A clamp's swinging arm hangs on this pin. The arm is 25 mm wide, with an 11.8 mm slot between two cheeks that each have a reamed 10 mm hole. In the slot stands a fixed plate with a hardened bush 11.5 mm long and 10.08 mm in bore. The pin must turn with the arm and run in the bush, under up to 16.8 kN. Links sweep past both sides of the arm, 2 mm from its faces. It goes in from one side, after the arm is in place. Output is 1,500 clamps a year, with one pin in each.

To turn with the arm, the pin is pressed into both cheeks: 10.03 mm in 10 mm holes, which also leaves 0.05 of play in the bush.

Treated as a simple beam between the cheeks, it bends with 8.4 kN x 6.3 mm = 53 Nm, or about 540 MPa. That calls for 42CrMo4, turned, hardened and ground on the shank.

A head 13.5 mm across stops the pin at the right depth. It is only 1 mm high, with a rounded edge, so the passing links clear it by 1 mm. The shank is 25 mm long and ends flush with the far cheek. An undercut 1.5 mm long below the head lets the grinding wheel run out, and a 0.5 mm chamfer leads the other end into the holes.

The model, in OpenSCAD:

```openscad
// Bar pin.

$fn = 96;

BAR_PIN_GRIP = 0.03;
EDGE = 0.5;
BAR_W = 25;
UNDERCUT_L = 1.5;
BAR_PIN_D = 10;
BAR_PIN_HEAD_D = 13.5;
BAR_PIN_HEAD = 1;
BAR_PIN_ROUND = 0.6;
BAR_PIN_NECK = 9.6; // grinding undercut

module pin() {
    r = (BAR_PIN_D + BAR_PIN_GRIP) / 2;

    rotate_extrude()
        polygon([
            [0, -BAR_W],
            // chamfered shank
            [r - EDGE, -BAR_W],
            [r, -BAR_W + EDGE],
            [r, -UNDERCUT_L],
            // undercut below the head
            [BAR_PIN_NECK / 2, -UNDERCUT_L],
            [BAR_PIN_NECK / 2, 0],
            // head with a rounded top edge
            [BAR_PIN_HEAD_D / 2, 0],
            for (a = [0 : 5 : 90]) [
                BAR_PIN_HEAD_D / 2 - BAR_PIN_ROUND + BAR_PIN_ROUND * cos(a),
                BAR_PIN_HEAD - BAR_PIN_ROUND + BAR_PIN_ROUND * sin(a)
            ],
            [0, BAR_PIN_HEAD]
        ]);
}

pin();
```
